- Closes one side of a pool robot's tub and carries the track drive, bumper and handle on that side. The same piece must fit both sides.
- Datum: robot's middle at floor level; x forward, y outward, z up.
- Tub wall: just inside y 171. Screw places at x ±112, z 140 and ±88, 80; 4.2 mm peg holes at ±120, 58.
- Pulley journal: 22 mm, at x 0, z 116.5, from y 177 to 184.
- Two guide drums: bores of 11.6 mm, narrowing outward to 11 mm, at x ±62, z 105, from y 183.5 to 213.7.
- Side cover: fixed at y 214, at the drum centres and at x ±102, z 48. Two spigots, 7.4 mm across and 1.8 mm high, locate it at the drum centres.
- Foam float: on one side only, on the cover's lower two mounts, from y 183.5 to 213.7; holes of 11.8 mm.
- Shoulder of the robot's top: sits on the plate's arched upper edge, which falls from z 227 at the middle to 178 at x ±144. Its screw seats lie against y 171, at x ±38, z 213 and ±116, 178; 3.5 mm screws.
- Handle clamp: slides ±18 mm along x at z 217; its inner block needs room back to y 152.
- Slot guide and slot back: ABS, cemented on. The guide, 57.8 x 12.8 mm, lies round the handle slot from y 172.8 to 177; the back closes the clamp's housing at y 150.
- Bumper: rests at z 163, x ±78, y 183.
- Cord grommet: 14 mm, at x 0, z 161.
- Cord clamp: on the cord's side only, inside the plate; 33 mm wide, seated at z 161 from y 159 to 171, with 3.5 mm screws from below at x ±12, y 164.5.
- Loads: 100 N upward and 5.7 N m at the handle clamp; 250 N track pull at stall.
- Chlorinated water; 40,000 a year.

Nearly every neighbour needs a post, seat or hole square to one plane, so a single moulding drawn across the robot can form them all. I choose ABS: it is stiff enough at 3 mm and can be cemented where the handle slot has to be closed.

The posts are 11.5 mm at the root and 40 mm long. The upper two serve as axles for the guide drums and as cover mounts. They are cored from behind to avoid sink, with solid plastic left between core and screw hole so that water cannot pass. One upper post has a round seat and the other a slot of ±0.4 mm, which absorbs shrinkage.

A 28 mm boss gives the pulley a bore of up to 22.3 mm. Behind the handle slot, 2.4 mm walls form the clamp's housing, and a web carries the handle load past the opening. The plate is symmetric about x = 0 in its main mounts, so half a turn fits it to the other side.

The part in CadQuery (millimetres):

```python
"""Side plate."""

import math
import cadquery as cq

WALL = 3
DRAFT = 0.6
PLAY = 0.15
ROOT_COVE = 0.8
GATE_POCKET = (14, 0.5)  # width, depth; it takes a gate's vestige
PILOT = {2.9: 2.2, 3.5: 2.7, 4.2: 3.2}  # cored holes for thread-forming screws
CLEAR = {2.9: 3.2, 3.5: 3.9, 4.2: 4.6}
TRACK_Y = (184, 213.5)
GUIDE_X, GUIDE_Z, DRIVE_Z = 62, 105, 116.5
JOURNAL_D = 22
RIM_Z = 175
SIDE_Y = 171
PLATE_SCREWS = ((112, 140), (88, 80))
PLATE_PEG = (120, 58)
PLATE_PROFILE = ((130, 24, 10), (132, 95, 40), (144, 112, 20), (144, 240))
COVER_SCREWS = ((GUIDE_X, GUIDE_Z), (102, 48))
POST_D, POST_Y = 11.5, 214
SPIGOT_D, SPIGOT_HIGH, SPIGOT_PLAY = 7.4, 1.8, 0.06  # the side cover's two spigots, each round a screw; one enters a round seat and one a slot
COVER_SLOT = 0.4
CORD_Z = 161
GROMMET_D = 14
CLAMP_X = 16.5
CLAMP_Y = 159
CLAMP_SCREW = (12, 164.5)
CLAMP_BORE = 8.4
SIDE_ARCH = ((0, 227), (27, 225.5), (52, 220.5), (80, 211), (105, 200), (125, 190), (144, 178), (156, 166))
SHOULDER_SCREWS = ((38, 213), (116, 178))
BUMPER_LUG = (78, 183)
SHELF_Z = 163
KNOB_Z = 217
GUIDE_Y = (172.8, 177)
SETTING = 18
SLOT_WIDTH = 6.8
SLOT_RIM = (58, 13)
SLIDER_KEY = 7.6
KEY_ROUND = 2
HOUSING, HOUSING_Y, HOUSING_WALL, WEB_Y, WEB_Z = (27, 6.1), 150, 2.4, (164.8, 168.1), 238  # behind the slot
SIGNS = (1, -1)


def tan(degrees):
    return math.tan(math.radians(degrees))


def outline(y, corners, inset=0.0):
    """A closed wire through counterclockwise corners (x, z) or (x, z, radius), drawn in by inset."""
    flat = [cq.Vector(c[0], c[1], 0) for c in corners]
    runs = []
    for k, here in enumerate(flat):
        come = (here - flat[k - 1]).normalized()
        go = (flat[(k + 1) % len(flat)] - here).normalized()
        here = here + cq.Vector(0, 0, 1).cross(come + go) * (inset / (1 + come.dot(go)))
        if len(corners[k]) == 2:
            runs.append([here])
            continue
        radius = max(corners[k][2] - inset, 0.2)
        half = math.acos(come.dot(go)) / 2
        reach = radius * math.tan(half)
        middle = here + (go - come).normalized() * (radius * (1 / math.cos(half) - 1))
        runs.append([here - come * reach, middle, here + go * reach])
    runs = [[cq.Vector(p.x, y, p.y) for p in run] for run in runs]
    edges = []
    for run, after in zip(runs, runs[1:] + runs[:1]):
        if len(run) == 3:
            edges.append(cq.Edge.makeThreePointArc(*run))
        edges.append(cq.Edge.makeLine(run[-1], after[0]))
    return cq.Wire.assembleEdges(edges)


def box(u0, u1, v0, v1, *radius):
    return [(u0, v0, *radius), (u1, v0, *radius), (u1, v1, *radius), (u0, v1, *radius)]


def both_ways(half):
    """The corners of an outline that is symmetric about x = 0, from those of its right half."""
    return [*half, *((-c[0], *c[1:]) for c in reversed(half) if c[0])]


def slab(start, end, corners, draft=0.0, inset=0.0):
    """An outline extruded along y; with draft it narrows toward the end."""
    first = outline(start, corners, inset)
    if not draft:
        return cq.Workplane(obj=cq.Solid.extrudeLinear(first, [], cq.Vector(0, end - start, 0)))
    last = outline(end, corners, inset + abs(end - start) * tan(draft))
    return cq.Workplane(obj=cq.Solid.makeLoft([first, last], True))


def turned(x, z, profile):
    """A profile of (radius, y) corners, revolved about the line along y through (x, z)."""
    return cq.Workplane("XY", origin=(x, 0, z)).polyline(profile).close().revolve(360, (0, 0, 0), (0, 1, 0))


def peg(x, z, start, end, diameter, draft=DRAFT):
    """A boss, pin or cored hole that narrows from its root."""
    r = diameter / 2
    return turned(x, z, [(0, start), (r, start), (r - abs(end - start) * tan(draft), end), (0, end)])


def pilot(x, z, y, way, screw, depth):
    """The cored hole of a thread-forming screw, with its lead-in."""
    r = PILOT[screw] / 2
    profile = [(0, -0.5), (r + 0.9, -0.5), (r + 0.05, 0.4), (r + 0.05 - depth * tan(0.55), depth), (0, depth)]
    return turned(x, z, [(radius, y + way * high) for radius, high in profile])


def mirrored(places):
    return [(s * x, z) for x, z in places for s in SIGNS]


def tub_side_y(z, depth=0.0):
    return SIDE_Y - depth - (RIM_Z - z) * tan(DRAFT)


def gate_notches(middle, half):
    """The outline of two shallow notches in opposite sides of a seat, for the gate of a piece that goes in either way round."""
    reach = half + GATE_POCKET[1]
    return box(-2.5, 2.5, middle - reach, middle + reach)


def slider_housing(grow=0.0):
    """The outline of the slider's room."""
    x, z = (size + grow for size in HOUSING)
    return box(-x, x, KNOB_Z - z, KNOB_Z + z, 2 + grow)


def slot_web():
    """The outline of the web that stands behind the shoulder's edge, and carries the handle's load over the slot."""
    x = HOUSING[0] + HOUSING_WALL
    return both_ways([(x, KNOB_Z + 3), (x, WEB_Z, 6)])


def cord_cradle():
    """A trough with two slotted wings, on which the cord clamp squeezes the cord."""
    (screw_x, screw_y), r, mouth = CLAMP_SCREW, CLAMP_BORE / 2, GROMMET_D / 2
    trough = turned(0, CORD_Z, [
        (0, SIDE_Y + 0.5), (mouth + 2.6, SIDE_Y + 0.5), (mouth + 2.55, SIDE_Y - 5),
        (r + 2.8, SIDE_Y - 5.5), (r + 2.7, CLAMP_Y), (0, CLAMP_Y),
    ])
    wings = slab(SIDE_Y + 0.5, CLAMP_Y, box(-CLAMP_X, CLAMP_X, CORD_Z - WALL, CORD_Z + 12), DRAFT)
    slot = (
        cq.Workplane("XY", origin=(0, 0, CORD_Z - 5))
        .polyline([
            (screw_x - 1.95, screw_y + 1.95), (screw_x + 1.95, screw_y + 1.95),
            (screw_x + 2.05, CLAMP_Y - 1), (screw_x - 2.05, CLAMP_Y - 1),
        ])
        .close()
        .extrude(6)
        .edges("|Z and >Y")
        .fillet(1.8)
    )
    above = slab(SIDE_Y, CLAMP_Y - 1, box(-30, 30, CORD_Z, CORD_Z + 20), -DRAFT)
    return (
        trough.union(wings)
        .cut(above)
        .cut(peg(0, CORD_Z, SIDE_Y, SIDE_Y - 14, CLAMP_BORE, -DRAFT))
        .cut(slot)
        .cut(slot.mirror("YZ"))
    )


out = SIDE_Y + WALL
lug_x, lug_y = BUMPER_LUG

# the bumper's shelf, with two gussets and an open slot
shelf = slab(out - 1, lug_y + 6, box(lug_x - 12, lug_x + 12, SHELF_Z - WALL, SHELF_Z), DRAFT, -(lug_y - out) * tan(DRAFT))
gusset = (
    cq.Workplane("YZ")
    .polyline([(out - 1, SHELF_Z - 16), (lug_y + 4, SHELF_Z - 1.5), (out - 1, SHELF_Z - 1.5)])
    .close()
    .extrude(150)
)
for x in (lug_x - 9, lug_x + 9):
    shelf = shelf.union(gusset.intersect(slab(out - 1, lug_y + 6, box(x - 1.1, x + 1.1, SHELF_Z - 20, SHELF_Z), DRAFT)))
shelf = shelf.cut(
    cq.Workplane("XY", origin=(0, 0, SHELF_Z - 4))
    .polyline([(lug_x - 2.3, lug_y - 2.3), (lug_x + 2.3, lug_y - 2.3), (lug_x + 2.5, lug_y + 8), (lug_x - 2.5, lug_y + 8)])
    .close()
    .extrude(5)
    .edges("|Z and <Y")
    .fillet(2)
)

# the room under the shoulder's arch, through evenly spaced points
arch = cq.Edge.makeSpline([cq.Vector(x, z, 0) for x, z in [*((-x, z) for x, z in SIDE_ARCH[:0:-1]), *SIDE_ARCH]])
under_arch = (
    cq.Workplane("XZ", origin=(0, out + 1, 0))
    .spline([(p.x, p.y) for p in arch.positions([k / 24 for k in range(25)])], parameters=[float(k) for k in range(25)])
    .lineTo(SIDE_ARCH[-1][0], 0)
    .lineTo(-SIDE_ARCH[-1][0], 0)
    .close()
    .extrude(out + 2 - HOUSING_Y)
)

# plate and slider housing
plate = (
    slab(SIDE_Y, out, both_ways(PLATE_PROFILE))
    .union(slab(SIDE_Y, HOUSING_Y, slider_housing(HOUSING_WALL), DRAFT))
    .edges(cq.selectors.BoxSelector(
        (-HOUSING[0] - 3, SIDE_Y - 0.01, KNOB_Z - HOUSING[1] - 3),
        (HOUSING[0] + 3, SIDE_Y + 0.01, KNOB_Z + HOUSING[1] + 3),
    ))
    .fillet(ROOT_COVE)
    .union(slab(WEB_Y[1], SIDE_Y, slot_web()))
    .intersect(under_arch)
    .union(slab(WEB_Y[1], WEB_Y[0], slot_web(), DRAFT))
    .union(cord_cradle())
)

# posts of the side cover, with their fins
for x, z in mirrored(COVER_SCREWS):
    plate = (
        plate.union(peg(x, z, out, POST_Y, POST_D, 0.53))
        .union(slab(out, TRACK_Y[0] - 0.8, box(x - 10, x + 10, z - 1, z + 1), DRAFT))
        .union(slab(out, TRACK_Y[0] - 0.8, box(x - 1, x + 1, z - 10, z + 10), DRAFT))
    )

# bosses and pegs
plate = plate.union(turned(0, DRIVE_Z, [(0, out), (14.2, out), (14, TRACK_Y[0] - 0.4), (0, TRACK_Y[0] - 0.4)]))
for x, z in mirrored(PLATE_SCREWS):
    plate = plate.union(peg(x, z, out, out + 9, 9.5)).union(peg(x, z, SIDE_Y, tub_side_y(z + 4.5), 9))
for x, z in mirrored([PLATE_PEG]):
    plate = plate.union(peg(x, z, SIDE_Y, SIDE_Y - 5, 4))
for place, high in zip(SHOULDER_SCREWS, (1, 6)):
    for x, z in mirrored([place]):
        plate = plate.union(peg(x, z, out, out + high, 13))
plate = plate.union(shelf).union(shelf.mirror("YZ"))

# ribs; their gaps pass the driver
for corners in (
    box(-128, -lug_x - 8, 69, 71),
    box(8 - lug_x, lug_x - 8, 69, 71),
    box(lug_x + 8, 128, 69, 71),
    box(-1, 1, 26, DRIVE_Z - 13),
    box(-36, -34, 26, 140),
    box(34, 36, 26, 140),
):
    plate = plate.union(slab(out - 1, out + 6, corners, DRAFT))

# the slider's room
plate = plate.cut(slab(SIDE_Y, HOUSING_Y - 1, slider_housing(), -DRAFT))

# seats of the cover's spigots: one round, one a slot
r = SPIGOT_D / 2 + SPIGOT_PLAY
seat_y = POST_Y - SPIGOT_HIGH - 0.2
seat = [(r + 0.8, POST_Y + 0.5), (r, POST_Y - 0.3), (r, seat_y)]
plate = plate.cut(turned(GUIDE_X, GUIDE_Z, [(0, POST_Y + 0.5), *seat, (0, seat_y)]))
rims = [
    outline(y, box(-GUIDE_X - r - COVER_SLOT, -GUIDE_X + r + COVER_SLOT, GUIDE_Z - r, GUIDE_Z + r, r - 0.1))
    for r, y in seat
]
plate = plate.cut(cq.Workplane(obj=cq.Solid.makeLoft(rims, True)))

# screw holes
for place, sunk_by in zip(COVER_SCREWS, (SPIGOT_HIGH + 0.2, 0)):
    for x, z in mirrored([place]):
        plate = plate.cut(peg(x, z, SIDE_Y - 1, SIDE_Y + 23, 6.6)).cut(pilot(x, z, POST_Y - sunk_by, -1, 4.2, 17 - sunk_by))
for x, z in mirrored(PLATE_SCREWS):
    plate = plate.cut(pilot(x, z, tub_side_y(z + 4.5), 1, 4.2, 11))
for x, z in mirrored(SHOULDER_SCREWS):
    plate = plate.cut(peg(x, z, out + 7, out - 0.8, 9)).cut(peg(x, z, SIDE_Y - 1, SIDE_Y + 3, CLEAR[3.5], 0))

# journal and grommet
j = JOURNAL_D / 2 + PLAY
plate = plate.cut(turned(0, DRIVE_Z, [
    (0, SIDE_Y - 1), (j - 0.1, SIDE_Y - 1), (j, SIDE_Y + 11.8), (j + 0.8, SIDE_Y + 12.6), (0, SIDE_Y + 12.6),
]))
plate = plate.cut(peg(0, CORD_Z, out + 1, out + 1 - (WALL + 3.5), GROMMET_D + 0.05))

# the slider's slot and the seat round it
rim = box(-SLOT_RIM[0] / 2, SLOT_RIM[0] / 2, KNOB_Z - SLOT_RIM[1] / 2, KNOB_Z + SLOT_RIM[1] / 2, SLOT_RIM[1] / 2 - 0.1)
for corners in (rim, gate_notches(KNOB_Z, SLOT_RIM[1] / 2)):
    plate = plate.cut(slab(GUIDE_Y[0], out + 1, corners))
slot_x = SETTING + SLIDER_KEY + PLAY
plate = plate.cut(slab(SIDE_Y - 0.5, out, box(-slot_x, slot_x, KNOB_Z - SLOT_WIDTH / 2, KNOB_Z + SLOT_WIDTH / 2, KEY_ROUND)))


def at_shelf_root(edge):
    p = edge.Center()
    return abs(p.y - out) < 0.01 and abs(p.z - SHELF_Z + 2) < 3 and abs(abs(p.x) - lug_x) < 13


plate = plate.edges().filter(at_shelf_root).fillet(ROOT_COVE)  # round the shelves

result = plate
```
